Between a blasting robot's forearm and its rolling head, this piece carries the head on a hollow reducer, passing on up to 430 N m of torque and about 500 N m of bending. The reducer's output face is 90 mm in diameter, with a 45 mm pilot bore 5 mm deep and six M8 threads on a 68 mm circle; the head's 12 mm back plate has a 45 mm hole and six matching clearance holes, and starts 45 mm in front of that face. A lip seal for a 90 mm shaft runs from 1 to 8 mm in front of the face and keeps grit out, a 25 mm tube for cables must be held on the axis, and 20 are needed a year.

Everything here is round and on one axis, so I turn it from C45 bar. The 90 mm body matches the reducer's face, and the seal runs on it. Merely turned, it would not last: C45 bar has only about 200 HB, and grit under the lip would wear a groove and get past. So I have the body's first 10 mm from the reducer's face induction-hardened to at least 55 HRC and plunge-ground to 90 h11, Ra 0.2 to 0.8 µm. Plunge grinding leaves no spiral marks that could lead grit under the lip, and the hub's zinc plating is kept off this band, as it is too soft to run on.

A 44.98 mm spigot, 4 mm long, centres the hub in the reducer without touching the bottom of its bore. At the other end a 44.9 mm spigot, 5 mm long, enters the head's back plate. That looser fit suits a welded head.

Six 9 mm holes run right through, so one set of long M8 screws clamps head, hub and reducer together. At about 25 kN each and a friction of 0.12, they hold 6 × 25 × 0.12 × 34 = 612 N m, above the 430 N m peak. No keys or dowels are needed.

The 25.1 mm bore leaves a thin gap for gluing in the cable tube.

The model, in CadQuery:

```python
"""Roll hub."""

import cadquery as cq

CLEAR = {3: 3.4, 4: 4.5, 5: 5.5, 6: 6.6, 8: 9, 10: 11, 12: 13.5}
SLIP = 0.02  # a shaft lies so much under its bore
PLATE_T = 12
HUB_PILOT = 45
ROLL_U = 625
FORE_END = 603
SEAL_RING_T = 15
FORE_PLATE_U = FORE_END - PLATE_T
WAVE_U = FORE_PLATE_U - SEAL_RING_T
ROLL_TUBE = 25
WAVE_OUT = 90
WAVE_OUT_PCD = 68

ROLL_HUB_L = ROLL_U - WAVE_U - 4

# The seal runs on the body's first 10 mm, z = 0 to 10: induction-hardened to at least 55 HRC, plunge-ground to 90 h11, Ra 0.2 to 0.8 um, no zinc
hub = cq.Workplane("XY").circle(WAVE_OUT / 2).extrude(ROLL_HUB_L).edges("%CIRCLE").chamfer(1)
hub = hub.union(cq.Workplane("XY").circle((HUB_PILOT - SLIP) / 2).extrude(-4))
hub = hub.union(cq.Workplane("XY", origin=(0, 0, ROLL_HUB_L)).circle((HUB_PILOT - 0.1) / 2).extrude(5))
hub = hub.faces(">Z").workplane(origin=(0, 0, 0)).hole(ROLL_TUBE + 0.1)
hub = hub.faces("<Z or >Z").edges("%CIRCLE").chamfer(1)
hub = hub.faces(">Z").workplane(origin=(0, 0, 0)).polarArray(WAVE_OUT_PCD / 2, 0, 360, 6).hole(CLEAR[8])

result = hub
```
